In a freeze dryer a bladder pushes a platen down to close vials, and springs beside the shelf lift it again; this part, one on each side, screens the springs from the vials and stops the platen. From the chamber's centreline and floor, the shelf ends 157.5 mm out, the 12 mm springs are centred 171.5 mm out, and a 320 mm handle rod joins the two parts 95 mm up; the frame side that holds each part has a foot 3 mm high and two flanges, 399 mm apart inside, with 3.6 mm holes 171 mm out and 35, 90 and 128 mm up, and its bends begin 178 mm out. The platen must stop 198 mm up, where four ears 26 mm wide can bring down 7.1 kN if the shelf is empty. Water vapour surrounds it, and 600 are needed a year.

The guard is a thin wall that must also take a hard stop. It is a channel, laser-cut from 3 mm stainless 304 and folded, so it needs no coating in the wet chamber and can be welded to the handle.

Its web stands from 160 to 163 mm out, 2.5 mm from the shelf and 2.5 mm from the springs. It rests on the frame's foot and is 195 mm high, which puts its top edge at the platen's lower stop.

Each ear brings 7.1 / 4 = 1.8 kN onto 26 x 3 mm, or 23 MPa. Even a loose strip 26 mm wide would buckle only at π² x 193,000 x 58.5 / 195² = 2.9 kN, and the web is one sheet held at both ends.

The flanges fit between those of the frame and end 177.5 mm out, just short of its bends. Both have the same three M3 threads, so one part, turned round, serves left and right. At 399 mm long the guard would have no clearance between flanges 399 mm apart. It is therefore 398.5 mm long, so that it slides in with 0.25 mm at each end; the screws then draw the frame's flanges onto it.

The part in CadQuery (millimetres):

```python
"""Spring guard. Heights count from the bench, 305 mm below the chamber's floor."""

import cadquery as cq

AXIS = 487
ROOM_H = 364
FLOOR = AXIS - ROOM_H / 2
CAGE_X = 184
CAGE_D = 405
CAGE_T = 3
GUARD_X = 160
POST_SCREW_X = 171
GUARD_SCREWS = (340, 395, 433)
PLATEN_Z = 620
STROKE = 117


def block(x, half, radius):
    """A block from x to the free edges of the guard, rounded along its two upright edges at x."""
    return (
        cq.Workplane("XY", origin=(x, 0, foot))
        .box(edge - x, 2 * half, PLATEN_Z - STROKE - foot, centered=(False, True, False))
        .edges("|Z and <X")
        .fillet(radius)
    )


# 0.25 mm at each end lets the guard slide in between the frame's flanges
half, edge, foot = CAGE_D / 2 - CAGE_T - 0.25, CAGE_X - 2 * CAGE_T - 0.5, FLOOR + CAGE_T
guard = block(GUARD_X, half, 2 * CAGE_T).cut(block(GUARD_X + CAGE_T, half - CAGE_T, CAGE_T))

screws = (
    cq.Workplane("XZ")
    .pushPoints([(POST_SCREW_X, z) for z in GUARD_SCREWS])
    .circle(3 / 2)
    .extrude(CAGE_D / 2, both=True)
)
guard = guard.cut(screws)  # tapped M3

result = guard
```
